At the root of each robot arm, one piece must carry the arm's tube on the gearbox's output flange. The datum is where the swing axis crosses the tube's centre line.

The flange's face lies 28 mm from there along the swing axis. It is 63 mm in diameter, with a 31.5 mm recess 4 mm deep, seven M6 threads and one 6 mm pin hole on a 50 mm circle; the pin hole points along the tube. Round it, the gearbox's fixed housing starts 1.5 mm behind that face. The pin we buy has a 4 mm shank for your side. The tube, 56 outside and 52 inside, starts 50 mm from the swing axis.

Two stop pads, 24 × 20 × 7 mm, ride on the flanks, from 14 to 38 mm along the tube, with their faces 38 mm from its centre line. Behind the axis a stop jaw leaves a radius of 38 mm. A flat cap will cover the open side. Torque is 248 N m in both directions, also against the pads. Make 300 a year, as light as is sensible.

The screws carry the torque and the pin only clocks the arm. Each of the seven takes 248/(7 × 0.025) = 1.42 kN along the face, so at a friction of 0.15 it must clamp with 9.4 kN. Class 8.8 screws reach about 10 kN at their full torque, which leaves nothing for scatter, so they must be of class 12.9, tightened to 12 N m for about 12 kN. They sit on a 10 mm floor, reached through a 61 mm pocket from the open side, which also takes out weight.

Behind the axis the hub has a radius of 33 mm, 5 mm clear of the jaw. Each pad lies in a pocket 2 mm deep, whose edge takes its drag; a bond alone would have to carry it in shear.

Toward the tube the body narrows as a cone and ends in a spigot 51.7 mm in diameter and 40 mm long. That leaves 0.15 mm for glue all round. The spigot is bored to 46 mm. Two M3 threads hold the cap.

It is milled from 6061 plate on four sides; cone and spigot are turned, so they share the tube's axis.

The model, in CadQuery:

```python
"""Shoulder hub."""

import math
import cadquery as cq

PITCH = {3: 0.5, 4: 0.7, 5: 0.8, 6: 1, 8: 1.25}
CLEARANCE = {3: 3.4, 4: 4.5, 5: 5.5, 6: 6.6, 8: 9}
LEAD = 0.5  # lead-in chamfer
SLIP = 0.04
GLUE = 0.3
STOP_T = 20
OUTPUT_Z = 28
OUTPUT_PILOT = (31.5, 3)
OUTPUT_BOLTS_R = 25
HUB_R, HUB_OUT, HUB_NOSE, HUB_CONE, HUB_FLARE = 33, 26.5, 50, 18, 44
HUB_POCKET, HUB_FLOOR = 61, 10
HUB_PIN, HUB_PIN_SHANK = (OUTPUT_BOLTS_R, 0), 4  # it only clocks the arm: the screws carry the torque
CAP_SCREWS = [(38, 12), (38, -12)]
PAD_FROM, PAD_LENGTH, PAD_T, PAD_CORNER = 14, 24, 5, 4
PAD_SINK = 2  # a pocket takes the pad's shear
ARM_TUBE = (56, 52)
ARM_SPIGOT, ARM_SPIGOT_BORE = 40, 46
ARM_SPIGOT_R = (ARM_TUBE[1] - GLUE) / 2
HUB_PROFILE = [(0, -HUB_R - 1), (HUB_FLARE, -HUB_R - 1), (HUB_FLARE, HUB_CONE), (ARM_TUBE[0] / 2 + 1, HUB_NOSE), (ARM_SPIGOT_R, HUB_NOSE),
               (ARM_SPIGOT_R, HUB_NOSE + ARM_SPIGOT - 1), (ARM_SPIGOT_R - 1, HUB_NOSE + ARM_SPIGOT),
               (ARM_SPIGOT_BORE / 2, HUB_NOSE + ARM_SPIGOT), (ARM_SPIGOT_BORE / 2, HUB_NOSE - 5), (0, HUB_NOSE - 5)]


def thread_depth(size, engaged):
    return math.ceil(2 * (engaged + 1.5 * PITCH[size])) / 2


def tapped(size, engaged):
    """A blind tapped hole, down from z = 0, for a screw that enters so far."""
    thread, pitch = thread_depth(size, engaged), PITCH[size]
    core, floor = (size - pitch) / 2, thread + 2 * pitch
    return (
        cq.Workplane("XZ")
        .polyline([(0, -floor), (core, -floor), (core, -thread), (size / 2, -thread), (size / 2, 0), (0, 0)])
        .close()
        .revolve(360, (0, 0), (0, 1))
    )


def hub_body():
    end = HUB_NOSE + ARM_SPIGOT + 1
    turned = (
        cq.Workplane("XY")
        .polyline([(x, r) for r, x in HUB_PROFILE])
        .close()
        .revolve(360, (0, 0), (1, 0))
    )
    return (
        cq.Workplane("XY", origin=(0, 0, -HUB_OUT))
        .moveTo(0, -HUB_R)
        .lineTo(end, -HUB_R)
        .lineTo(end, HUB_R)
        .lineTo(0, HUB_R)
        .threePointArc((-HUB_R, 0), (0, -HUB_R))
        .close()
        .extrude(HUB_OUT + OUTPUT_Z)
        .intersect(turned)
    )


def make_stop_pad():
    """Polyurethane, 95 Shore A. With the cushion that it meets in the stop jaw's face it gives 10 degrees and takes 22 J at the gearbox's peak torque; both are renewed after a crash."""
    return (
        cq.Workplane("XY")
        .rect(PAD_LENGTH, STOP_T)
        .extrude(PAD_SINK + PAD_T)
        .edges("|Z")
        .fillet(PAD_CORNER)
    )


pocket = (
    cq.Workplane("XY", origin=(0, 0, -HUB_OUT))
    .circle(HUB_POCKET / 2)
    .extrude(HUB_OUT + OUTPUT_Z - HUB_FLOOR)
)
pilot = (
    cq.Workplane("XY", origin=(0, 0, OUTPUT_Z))
    .circle((OUTPUT_PILOT[0] - SLIP) / 2)
    .extrude(OUTPUT_PILOT[1])
    .faces(">Z")
    .edges()
    .chamfer(LEAD)
)
pad = (
    make_stop_pad()
    .rotate((0, 0, 0), (1, 0, 0), 90)
    .translate((PAD_FROM + PAD_LENGTH / 2, -(HUB_R - PAD_SINK), 0))
)
hub = hub_body().cut(pocket).union(pilot).cut(pad).cut(pad.mirror("XZ"))

output = cq.Workplane("XY", origin=(0, 0, OUTPUT_Z))
hub = (
    hub.copyWorkplane(output)
    .polarArray(OUTPUT_BOLTS_R, 45, 45, 7, fill=False)
    .hole(CLEARANCE[6])
)
hub = (
    hub.copyWorkplane(output)
    .pushPoints([HUB_PIN])
    .cskHole(HUB_PIN_SHANK, HUB_PIN_SHANK + 2 * LEAD, 90)
)

cap_hole = tapped(3, 6.5).rotate((0, 0, 0), (1, 0, 0), 180)
for x, y in CAP_SCREWS:
    hub = hub.cut(cap_hole.translate((x, y, -HUB_OUT)))

result = hub
```
